A small radiator hangs under a drone's arm, a 35 mm laminate tube with a 2 mm wall that also carries the rotor, and two of these parts hold it there from below. Each meets a separate half-clamp over the tube, whose M3 screws come down 21.5 mm either side of the tube's axis; below, the radiator's carrier is drawn up by M3 screws on the same two lines, against spacers whose tops lie 21 mm under the tube's axis. The filled radiator weighs about 0.3 kg, runs near 100 °C and shakes with the rotor.

Drilling the tube would weaken the arm that carries the rotor, so the saddle only clamps it. It is half a ring, 3 mm thick round the 35 mm bore, and stops 0.5 mm short of the tube's axis so that the two halves close on the tube and not on each other.

Both pairs of screws lie on the same lines, so a straight leg, 7 mm wide, runs down each side from the clamp face to the spacer, 21 mm below the axis. Each leg is tapped M3 from both ends, 9 mm deep. The holes don't meet: 2.5 mm stays solid between them, so a long screw from one side can't push out the other.

The load is a few newtons, so stiffness and threads decide. An 8 mm thickness leaves 2.5 mm of metal beside each M3 thread. I mill the saddle from 6061 flat bar. Aluminium holds its clamping force at 100 °C, where a plastic clamp would creep and let the radiator swing.

The model, in CadQuery:

```python
"""Radiator saddle."""

from math import sqrt
import cadquery as cq

TUBE_D = 35
CLAMP_R = 20.5
CLAMP_GAP = 1
SADDLE_T = 8
SADDLE_SCREW_Y = 21.5
SADDLE_LEG = 7
SADDLE_DROP = 21
SADDLE_TAP = 9


SADDLE_SCREWS = ((-SADDLE_SCREW_Y, 0), (SADDLE_SCREW_Y, 0))


def saddle(height):
    """Half a ring with two legs along +y; z runs along the tube."""
    inner = SADDLE_SCREW_Y - SADDLE_LEG / 2
    corner_y = sqrt(CLAMP_R**2 - inner**2)
    legs = (
        cq.Workplane("XY")
        .pushPoints(SADDLE_SCREWS)
        .rect(SADDLE_LEG, 2 * height)
        .extrude(SADDLE_T / 2, both=True)
    )
    bore = cq.Workplane("XY").circle(TUBE_D / 2).extrude(SADDLE_T, both=True)
    other_half = (
        cq.Workplane("XY")
        .box(4 * CLAMP_R, 4 * CLAMP_R, 2 * SADDLE_T)
        .translate((0, CLAMP_GAP / 2 - 2 * CLAMP_R, 0))
    )
    return (
        cq.Workplane("XY")
        .circle(CLAMP_R)
        .extrude(SADDLE_T / 2, both=True)
        .union(legs)
        .edges("|Z")
        .edges(
            cq.selectors.NearestToPointSelector((-inner, corner_y, 0))
            + cq.selectors.NearestToPointSelector((inner, corner_y, 0))
        )
        .fillet(2.2)
        .cut(bore)
        .cut(other_half)
    )


lower = saddle(SADDLE_DROP)
for y in (CLAMP_GAP / 2, SADDLE_DROP):
    lower = lower.cut(
        cq.Workplane("XZ", origin=(0, y, 0))
        .pushPoints(SADDLE_SCREWS)
        .circle(3 / 2)
        .extrude(SADDLE_TAP, both=True)
    )

result = lower
```
